- Guides three sprung plungers that centre a robot's gripper plate. z = 0 is the face on the lock side.
- Sits in a 64 mm bore against a ledge at z = 21.2; three M3 screws pass on a 58 mm circle, at 30, 150 and 270°.
- Plungers on a 30 mm circle, at 0, 120 and 240°: heads 9.97 mm across, stems 4.97. Springs of 8 mm fill z = 8.2 to 17.7.
- A lock ring, 42 mm across and 6 mm thick, turns from z = 0 under the stems. Its 12 mm pinion turns 25.8 mm off the axis at 180°; the shaft reaches z = 7.2.
- Three 4 mm pins on a 52 mm circle, at 0, 120 and 240°, pass through and move by 3 mm.
- The gripper plate stops against the far face. A four-wire cable passes the centre.
- A plate lies on the face at z = 0. The M2.5 studs of three board posts stand 0.7 mm out of it into the guide, on a 52 mm circle, at 85, 207 and 309°.
- Plungers slide at every loading cycle, lightly greased. 300 a year.

Plungers, lock ring, pinion and pins all want the same space, so the guide is one block with everything cut into it. It is turned from 6061 and finished on the mill.

Steel plungers would soon wear bare aluminium. The whole part is hard anodised, which closes a bore by 0.03 mm, so the bores are cut to 10.03 and 5.03 mm. After coating, the plungers keep 0.03 mm of play.

The lock ring turns in a recess of 43.3 mm, 6.2 mm deep. A roof of 2 mm remains between it and the springs; it guides the stems and carries the spring force. A round-ended pocket, 14 mm wide and 8 mm deep, frees the pinion.

The pins pass in slots 10 mm wide that run out through the rim. Between slot and plunger bore only 1 mm of wall is left, the tightest place of the part. The cable has a 14 mm hole.

The model, in OpenSCAD:

```openscad
// Ball guide. The face on the lock side, z = 0 in the brief, lies at z = 52.8 here.

$fn = 192;

FIT = 0.04;
HARD_COAT = 0.03;  // hard anodising is so thick, and adds as much to a diameter
CLEAR_3 = 3.4;
DRILL_POINT = 140;
CABLE_WAY = 14;
MODULE_BORE = 64;
LEDGE_Z = 74;
GUIDE_Z = 52.8;
LOCK_T = 6;
GUIDE_PCD = 58;
GUIDE_ANGLES = [30, 150, 270];
BALL_D = 10;
BALL_PCD = 30;
STEM_D = 5;
SPRING_SEAT = 61;
BALL_BORE = BALL_D + HARD_COAT;  // the guide's hard coat closes them to size
STEM_BORE = STEM_D + HARD_COAT;
TARGET_PCD = 52;
TARGET_WAY = 10;
MODULE_M = 0.6;
PINION_TEETH = 18;
LOCK_TEETH = 68;
LOCK_Z = GUIDE_Z + LOCK_T;
LOCK_MOTOR_X = -MODULE_M * (PINION_TEETH + LOCK_TEETH) / 2;
MODULE_BOARD_PCD = 52;
MODULE_POSTS = [85, 207, 309];
PINION_ROOM = [14, 8];

THIRDS = [0, 120, 240];
eps = 0.01;

d = MODULE_BORE - FIT - HARD_COAT;
room = MODULE_M * LOCK_TEETH + 2.5;
roof = LOCK_Z + 0.2;
chamfer = 0.5;

// Places on a bolt circle
module circle_of(pcd, angles, z = 0) {
    for (a = angles)
        rotate([0, 0, a]) translate([pcd / 2, 0, z]) children();
}

function point(d) = d / 2 / tan(DRILL_POINT / 2);

// A blind hole that runs upward from z = 0, with a drill point
module blind(d, depth) {
    rotate_extrude()
        polygon([[0, -eps], [d / 2, -eps], [d / 2, depth], [0, depth + point(d)]]);
}

// Slots that run outward from radius r
module notches(r, angles, wide) {
    for (a = angles)
        rotate([0, 0, a]) hull() {
            translate([r + wide / 2, 0]) circle(d = wide);
            translate([r + 40 - wide / 2, 0]) circle(d = wide);
        }
}

module target_ways() {
    notches((TARGET_PCD - TARGET_WAY) / 2, THIRDS, TARGET_WAY);
}

module body() {
    rotate_extrude()
        polygon([
            [room / 2, GUIDE_Z],
            [d / 2, GUIDE_Z],
            [d / 2, LEDGE_Z - chamfer],
            [d / 2 - chamfer, LEDGE_Z],
            [CABLE_WAY / 2, LEDGE_Z],
            [CABLE_WAY / 2, roof],
            [room / 2, roof]
        ]);
}

difference() {
    body();

    // ball bores, with the stem bores below the spring seats
    circle_of(BALL_PCD, THIRDS) {
        translate([0, 0, SPRING_SEAT])
            cylinder(d = BALL_BORE, h = LEDGE_Z - SPRING_SEAT + eps);
        translate([0, 0, roof - eps])
            cylinder(d = STEM_BORE, h = SPRING_SEAT - roof + 2 * eps);
    }

    // screw holes
    circle_of(GUIDE_PCD, GUIDE_ANGLES, GUIDE_Z - eps)
        cylinder(d = CLEAR_3, h = LEDGE_Z - GUIDE_Z + 2 * eps);

    // target ways
    translate([0, 0, GUIDE_Z - eps])
        linear_extrude(LEDGE_Z - GUIDE_Z + 2 * eps) target_ways();

    // room for the pinion
    translate([0, 0, GUIDE_Z - eps])
        linear_extrude(PINION_ROOM[1] + eps)
            notches(-LOCK_MOTOR_X - PINION_ROOM[0] / 2, [180], PINION_ROOM[0]);

    // recesses for the module board's posts
    circle_of(MODULE_BOARD_PCD, MODULE_POSTS, GUIDE_Z)
        blind(CLEAR_3, 1.5);
}
```
